Dust from a belt and buff grinder is drawn off upward. The top of its frame has to be closed, apart from the two duct openings.

- The frame's top is 815 mm deep (x) and 1,301 mm wide (y), measured over its outside; take the rear right corner as zero.
- Two square tubes, 120 mm with 10 mm corner radii, run along y at the front and rear edges and give the only support.
- Ducts: 200 mm in diameter, centred at (310, 308) and (310, 988). They hang from the building.
- Nothing else rests on the part. It must not rattle.
- The grinder's spindles turn in this frame, at 1,900 rpm (buffs) and 2,100 rpm (belts).
- Painted steelwork around it, indoors.
- 100 a year.

With no load but its own weight, this is a flat sheet: 3 mm S235, laser cut with both duct holes, about 23 kg.

It measures 785 × 1,301 mm, so its long edges lie 15 mm inside the frame. The tubes' corners are rounded over 10 mm; the edge therefore lands on the flat, and a fillet weld has a ledge to sit on. The sheet's ends are flush with the tubes' ends, as no tube runs from front to rear there: set in by 15 mm too, they would leave a strip of 15 × 575 mm open at each end. Each long side overlaps its tube by 105 mm, and 575 mm spans freely between them.

Welding the sheet to the tubes keeps it from working loose and stiffens the frame against skewing. It is painted together with the frame.

The spindles set the thickness. Held along both tubes, a 2 mm sheet has a natural frequency of about 34 Hz over its 575 mm span, and the spindles turn at 32 and 35 Hz: it would drum and slap on the tubes. At 3 mm thick it comes to 34 × 3 / 2 = 51 Hz, but only if it is held at the tubes' inner edges too: welded at its outer edges alone, it can lift off the tubes over its full 785 mm, which brings it down to 51 × (575 / 785)² = 27 Hz. Besides the welds on its long edges, it is therefore stitch-welded from below along the inner edge of each tube, 20 mm in every 100 mm. Between the two rows of welds the sheet still gives a little, which takes off up to a fifth; the 41 Hz that are left lie above the belts' 35 Hz.

CAD program (FreeCAD, mm):

```python
"""Roof panel. The brief's zero, the frame's rear right corner, lies at x = -2180, y = -608; the sheet's underside is z = 0."""

import FreeCAD as App
import Part
from FreeCAD import Vector

DRIVE_Y = (705, -620)
DRIVE_PLATE_T = 12
POST = 120
POSTS_X = (-1425, -2120)
POSTS_Y = (DRIVE_Y[0] - DRIVE_PLATE_T - POST / 2, DRIVE_Y[1] + DRIVE_PLATE_T + POST / 2)
FRAME_X, FRAME_Y = (POSTS_X[1] - POST / 2, POSTS_X[0] + POST / 2), (POSTS_Y[1] - POST / 2, POSTS_Y[0] + POST / 2)
CLADDING = 3  # 2 mm would drum at the spindles' speeds; stitch-welded along the tubes' inner edges too
LEDGE = 15  # of each tube, left outside the sheet's long edges for a fillet weld
DUCT_D = 200
DUCTS_AT = [(-1870, 380), (-1870, -300)]

# its ends are flush with the tubes' ends
panel = Part.makeBox(
    FRAME_X[1] - FRAME_X[0] - 2 * LEDGE,
    FRAME_Y[1] - FRAME_Y[0],
    CLADDING,
    Vector(FRAME_X[0] + LEDGE, FRAME_Y[0], 0),
)
panel = panel.makeFillet(5, [e for e in panel.Edges if e.BoundBox.ZLength > CLADDING / 2])

ducts = [Part.makeCylinder(DUCT_D / 2, CLADDING + 2, Vector(x, y, -1)) for x, y in DUCTS_AT]
panel = panel.cut(ducts)

result = panel
Part.show(result)
```
